A handwheel fine-sets one slide of a gear grinding machine. Its shaft turns with the drive all the time, at up to 3,000 rpm, and takes the wheel along only while that is pulled out by 5 mm. Positions are from the middle of the shaft's gear, outward.

- The gear is 12 mm wide, with a plain bore of 16 mm.
- Two sealed bearings, 12 × 28 × 8 mm, lie at 49 to 57 and 108 to 116 mm. Their outer rings rest against shoulders that face away from each other. The shaft must not shift endways.
- A 6 × 20 mm cross pin drives the wheel through a slot in a web. With the wheel pulled out, the web's outer face is at 128 mm. The pin must dip 0.8 mm into the slot, so that it rides out at about 1.2 N m.
- The web has a 13 mm hole for the shaft. A plug closes the space at 136 mm.
- 40 a year are required.

Most of the shaft follows from the order in which things sit on it. The gear is pressed on a seat of 16.04 mm, against a 20 mm shoulder. A second shoulder, 16 mm across, meets the inner ring of the first bearing at 49 mm. From there on the shaft is 12 mm thick. A circlip in a groove at 116 mm holds the second bearing, so the shaft is fixed both ways between shoulder and circlip.

The hole for the pin is the size to watch. It lies at 130.2 mm, which lets the 6 mm pin dip 0.8 mm below the web's face at 128.  The hole is reamed to 5.98 mm to grip the pin, which at 1.2 N m presses on it with only 6 · 1,200 / (6 · 12²) = 8 MPa.

The shaft ends at 135.5 mm, just short of the plug. It is turned from C45 and left unhardened, because nothing slides on it.

The part in OpenSCAD (millimetres):

```openscad
// Handwheel shaft.

$fn = 96;

B6001_BORE = 12;  // deep groove ball bearing 6001, 12 x 28 x 8
CROSS_WIDE = 12;
CROSS_SEAT = 16.04;
CLUTCH_PULL = 5;
CLUTCH_PIN = [6, 20];

BUSH_Z = [49, 84];
CLUTCH_Z = [120, 141];
CLUTCH_WEB = 3;
CLUTCH_SEAT = 2.2;  // pulled out, the slot's edges stop so far under the pin's middle and meet it at 45 degrees: at 1.2 N m it rides out against a hard pull
CLUTCH_PIN_AT = [0, 0, CLUTCH_Z[0] + CLUTCH_WEB + CLUTCH_PULL + CLUTCH_SEAT];
CIRCLIP_Z = CLUTCH_Z[0] - 4;

d = B6001_BORE;
collar = 20;
shoulder = 16;
edge = 0.5;
top = CLUTCH_Z[1] - 5.5;

// The shaft's section of [radius, z], its outer corners chamfered.
module stepped() {
    rotate_extrude()
        polygon([
            [0, -CROSS_WIDE / 2],
            [CROSS_SEAT / 2 - edge, -CROSS_WIDE / 2],
            [CROSS_SEAT / 2, -CROSS_WIDE / 2 + edge],
            [CROSS_SEAT / 2, CROSS_WIDE / 2],
            [collar / 2 - edge, CROSS_WIDE / 2],
            [collar / 2, CROSS_WIDE / 2 + edge],
            [collar / 2, BUSH_Z[0] - 4 - edge],
            [collar / 2 - edge, BUSH_Z[0] - 4],
            [shoulder / 2, BUSH_Z[0] - 4],
            [shoulder / 2, BUSH_Z[0] - edge],
            [shoulder / 2 - edge, BUSH_Z[0]],
            [d / 2, BUSH_Z[0]],
            [d / 2, top - edge],
            [d / 2 - edge, top],
            [0, top]
        ]);
}

module circlip_groove() {
    rotate_extrude()
        translate([d / 2 - 0.25, CIRCLIP_Z])
            square([d / 2 + 0.25, 1.1]);
}

module shaft() {
    difference() {
        stepped();
        circlip_groove();  // DIN 471
        translate(CLUTCH_PIN_AT)
            rotate([90, 0, 0])
                cylinder(d = CLUTCH_PIN[0] - 0.02, h = 2 * d, center = true);
    }
}

shaft();
```
